- Holds the lower part of a vehicle's plastic side shell at its distance from the seat frame.
- Datum: the frame's outer face, a 10 mm plate with a 5.5 mm hole.
- The shell's inner face lies 157 mm out, parallel to the datum. It is 3 mm thick there, with a 6 mm hole on the same axis.
- The shell must come off from outside while the post stays.
- A hand or knee may push the shell with 100 N across the post's end.
- The drive tyre rises to 52 mm below the post's axis.
- Dry, behind the shell; 12 a year.

With a flat face at each end and one hole in each neighbour, a round post with a thread at both ends is enough. It is turned from 16 mm bright 6061 bar to 157 mm, the clear distance.

The side push sets the diameter. 100 N × 157 mm is 15.7 N m, which gives 39 MPa in a 16 mm bar and moves its end by 0.6 mm. The foot matters more: on the 7.5 mm radius left inside its chamfer, that moment pulls the single M5 screw with 2.1 kN, which it can be tightened to resist. A thinner post would raise all these figures. The tyre stays 44 mm away.

Both M5 threads are 12.5 mm deep. The frame screw enters 10 mm, and the shell's screw has its own thread, so the shell comes off alone. The 0.5 mm chamfers keep burrs off the seats.

The part in FreeCAD (millimetres):

```python
"""Lower shell post."""

import math
import FreeCAD as App
import Part
from FreeCAD import Vector

PITCH = {3: 0.5, 4: 0.7, 5: 0.8, 6: 1, 8: 1.25, 10: 1.5, 12: 1.75}  # coarse threads, ISO 261
LEAD_IN = 0.5
PLATE_T = 10
POST_D, POST_THREAD = 16, 2.5  # its threads are so many diameters deep
FRAME_X = 150
FRAME_OUT = FRAME_X + PLATE_T
WALL = 3
SIDE_DIMPLES = [(-268, 743, 300), (6, 749, 316), (-218, 548, 320), (94, 548, 320)]  # y, z, and x of the floor


def tap(size, depth):
    """A blind tapped hole down from the origin: the thread, and three pitches more of core hole."""
    core, floor = (size - PITCH[size]) / 2, depth + 3 * PITCH[size]
    down = Vector(0, 0, -1)
    thread = Part.makeCylinder(size / 2, depth, Vector(0, 0, 0), down)
    core_hole = Part.makeCylinder(core, floor - depth, Vector(0, 0, -depth), down)
    tip = Part.makeCone(core, 0, core * math.tan(math.radians(20)), Vector(0, 0, -floor), down)
    return thread.multiFuse([core_hole, tip]).removeSplitter()


def round_post(length, size):
    """A round post, tapped at both ends."""
    post = Part.makeCylinder(POST_D / 2, length)
    rims = [e for e in post.Edges if isinstance(e.Curve, Part.Circle)]
    post = post.makeChamfer(LEAD_IN, rims)
    hole = tap(size, POST_THREAD * size)
    top = hole.translated(Vector(0, 0, length))
    bottom = hole.rotated(Vector(0, 0, 0), Vector(1, 0, 0), 180)
    return post.cut(top).cut(bottom)


def make_lower_shell_post():
    return round_post(SIDE_DIMPLES[2][2] - WALL - FRAME_OUT, 5)


result = make_lower_shell_post()
Part.show(result)
```
